- Dead weight low in the foot of a tall bench stand, so that it does not tip when loaded on one side.
- Two identical pieces lie on each other and must weigh at least 420 g together.
- The stack is clamped between a flat cover below and eight radial ribs above, 6 mm apart.
- Walls round it leave a circle 116 mm across.
- Four screw bosses pass through both pieces, on a 45 mm radius at 90°. They are 6.5 mm across at their lower end and 6.8 mm at the top of the stack.
- Hidden indoors, but damp from wet wiping is possible.
- 20,000 pieces a year, at the lowest cost.

Two pieces in 6 mm makes each 3 mm thick. In steel, a 114 mm disc less its holes is 30.1 cm³, so it weighs 30.1 × 7.85 = 236 g and a pair 472 g. Aluminium of the same size would give about a third of that.

A plain disc of DC01 is blanked and pierced in one stroke of a compound die, which suits the number and the cost. The 7.5 mm holes and the 8 mm of metal between hole and rim are both well over the sheet's thickness, so the punches and the die's webs are sturdy.

The holes clear the bosses by at least 0.3 mm all round, so the discs drop on without force and are still located. Tumbling takes off the burrs, which would keep the stack from lying flat, and zinc plating guards against damp.

CAD program (build123d, mm):

```python
"""Ballast. One of the steel discs that weight the base"""

from build123d import *

SCREW_AT = 45
SCREWS = 4
BALLAST_D = 114
BALLAST_T = 3
BOSS_HOLE = 7.5

with BuildPart() as ballast:
    with BuildSketch():
        Circle(BALLAST_D / 2)
        with PolarLocations(SCREW_AT, SCREWS):
            Circle(BOSS_HOLE / 2, mode=Mode.SUBTRACT)
    extrude(amount=BALLAST_T)

result = ballast.part
```
